Carries a microphone on a tilting stand socket. Datum: the face where a clamp nut bears from below, z = 0, on the microphone's axis.
- The nut has a 26 mm spigot, 8.3 mm long, on which this part turns. Its flange bears out to about 17 mm radius. A 1.2 mm circlip, lugs out to 17 mm radius, sits on the spigot from z = 5.4 and keeps the two together.
- The microphone's flat underside is at z = 9, out to 21 mm radius. Friction there and at the nut holds the heading.
- Tilt pivot: M6, level, 46.5 mm from the axis, at z = 8.6.
- The socket's fork has an 8.6 mm slot, whose floor is 10.4 mm from the pivot. A 14 mm fibre washer, 1 mm thick, goes on each side; leave 0.4 mm of play in all.
- The socket must swing at least 180 degrees.
- The clamp squeezes the pivot with 1,650 N and slips at about 4 N m.
- 4,000 a year.

A ring, an arm and a thin blade have to flow into one another, which suits zinc die-casting; powder coat finishes it.

The ring is 45.4 mm across and 9 mm high. Its floor is 5 mm thick with a 26.4 mm bore, so it turns freely on the spigot and sits 0.4 mm below the circlip. A 37 mm recess above hides the clip and leaves a narrow land for the microphone's underside, far from the axis where friction holds best.

The arm is 17 mm wide and cored from below to even out the wall. It narrows to a 6.8 mm blade that fits the fork, with a rib rising at 24 degrees to the eye. The eye's 8.2 mm radius clears the slot's floor by 2.2 mm as the socket swings.

Flat faces sunk into the eye bring it to 6.2 mm, which with two washers leaves the 0.4 mm. They also give the washers full contact. The 6.2 mm pivot hole is cored, then drilled.

The model, in build123d:

```python
"""Cradle."""

from math import radians, tan
from build123d import *

STOCK = 0.3
NUT_H = 8.5
CRADLE_D, CRADLE_H, BELLY_Z, CRADLE_TOP_IN, CRADLE_FOOT_IN = 45.4, 9, 6.3, 2, 4.4
CRADLE_BORE, CRADLE_FLOOR, CLIP_ROOM_D, ARM_POCKET = 26.4, 5, 37, (8, 5.5, 6)
ARM_BLEND, NOSE_X, BLADE_R, BLADE_ROUND, RIB_ANGLE, PIVOT_X, PIVOT_Z = 4, 26.5, 8.2, 0.7, 24, 46.5, 17.1
ARM_W = 17
BLADE_T = 6.8
SLOT_W = 8.6
FIBRE_T = 1
SPOT_D = 18
PIVOT_HOLE_D = 6.2
FORK_PLAY = 0.4
EYE_Z = PIVOT_Z - NUT_H
FACE_Y = (SLOT_W - FORK_PLAY) / 2 - FIBRE_T
CUT, KEEP = Mode.SUBTRACT, Mode.INTERSECT
MID = Align.CENTER
MIN = Align.MIN
UP = (MID, MID, MIN)


def rod(d, z0, z1, draft=0, mode=Mode.ADD):
    """A round feature about z, d across at z0, that narrows by its draft toward z1."""
    length = abs(z1 - z0)
    with Locations(Location((0, 0, z0), (0 if z1 > z0 else 180, 0, 0))):
        if draft:
            Cone(d / 2, d / 2 - length * tan(radians(draft)), length, align=UP, mode=mode)
        else:
            Cylinder(d / 2, length, align=UP, mode=mode)


def bore(d, z0, z1, draft=0):
    rod(d, z0, z1, draft, CUT)


def rims(builder, *levels):
    """The circular edges about z at these heights, smallest first."""
    circles = builder.edges().filter_by(GeomType.CIRCLE).filter_by(Plane.XY)
    return circles.filter_by(lambda e: any(abs(e.arc_center.Z - z) < 0.001 for z in levels)).sort_by(SortBy.RADIUS)


def radial(angle, r, z):
    """A place on a cylinder about z, looking outward."""
    return Rot(0, 0, angle) * Pos(r, 0, z) * Rot(0, 90, 0)


EYE_SIDES = [Pos(PIVOT_X, 0, 0) * radial(a, FACE_Y, EYE_Z) for a in (90, 270)]


def belly(d):
    """Half the section of the cradle's ring or arm."""
    r = d / 2
    with BuildSketch() as section:
        with BuildLine():
            Polyline((r - CRADLE_TOP_IN, CRADLE_H), (0, CRADLE_H), (0, 0), (r - CRADLE_FOOT_IN, 0))
            RadiusArc((r - CRADLE_FOOT_IN, 0), (r, BELLY_Z), -9)
            RadiusArc((r, BELLY_Z), (r - CRADLE_TOP_IN, CRADLE_H), -3)
        make_face()
    return section.sketch


def cradle_casting():
    foot, crest = EYE_Z - BLADE_R, Vector(PIVOT_X, EYE_Z) + Vector(0, BLADE_R).rotate(Axis.Z, RIB_ANGLE)
    with BuildPart() as cradle:
        with BuildSketch(Plane.XZ):  # blade, with its rib rising to the eye
            with BuildLine():
                rib = PolarLine(crest, PIVOT_X - NOSE_X, 180 + RIB_ANGLE)
                Polyline(rib @ 1, (NOSE_X, foot), (PIVOT_X, foot))
                TangentArc((PIVOT_X, foot), crest, tangent=(1, 0))
            make_face()
        extrude(amount=BLADE_T / 2, both=True)
        fillet(cradle.edges().filter_by(Plane.XZ), BLADE_ROUND)
        with BuildSketch(Plane.YZ):  # its draft, from a stepped parting
            Polygon((0, 0), (BLADE_T / 2 - 0.15, 0), (BLADE_T / 2, BELLY_Z), (BLADE_T / 2, EYE_Z), (BLADE_T / 2 - 0.2, 2 * EYE_Z), (0, 2 * EYE_Z), align=None)
            mirror(about=Plane.YZ)
        extrude(amount=2 * PIVOT_X, mode=KEEP)
        with BuildSketch(Plane.YZ):  # arm
            add(belly(ARM_W))
            mirror(about=Plane.YZ)
        extrude(amount=NOSE_X, dir=(1, 0, 0))
        with BuildSketch(Plane((NOSE_X, 0, 0), (0, -1, 0), (-1, 0, 0))):
            add(belly(ARM_W))
        revolve(axis=Axis((NOSE_X, 0, 0), (0, 0, 1)), revolution_arc=180)
        split(bisect_by=Plane.XY.offset(foot))
        with BuildSketch(Plane.XZ):  # ring
            add(belly(CRADLE_D))
        revolve()
        fillet(cradle.edges().filter_by(GeomType.BSPLINE).filter_by_position(Axis.X, 0, CRADLE_D / 2), ARM_BLEND)
        bore(CRADLE_BORE, 0, CRADLE_FLOOR, -4)
        bore(CLIP_ROOM_D, CRADLE_H, CRADLE_FLOOR, 5)
        fillet(rims(cradle, CRADLE_FLOOR)[-1], 0.8)
        with BuildSketch():  # the arm is cored from below
            with Locations((NOSE_X - 1, 0)):
                SlotOverall(*ARM_POCKET[:2])
        extrude(amount=ARM_POCKET[2], taper=5, mode=CUT)
        with Locations(EYE_SIDES):  # flat friction faces and a cored lead
            bore(SPOT_D, 0, BLADE_T)
            bore(PIVOT_HOLE_D - 2 * STOCK, 0, -FACE_Y, 6)
    return cradle.part


with BuildPart() as cradle:
    add(cradle_casting())
    with Locations(EYE_SIDES[0]):
        Hole(PIVOT_HOLE_D / 2)

result = cradle.part
```
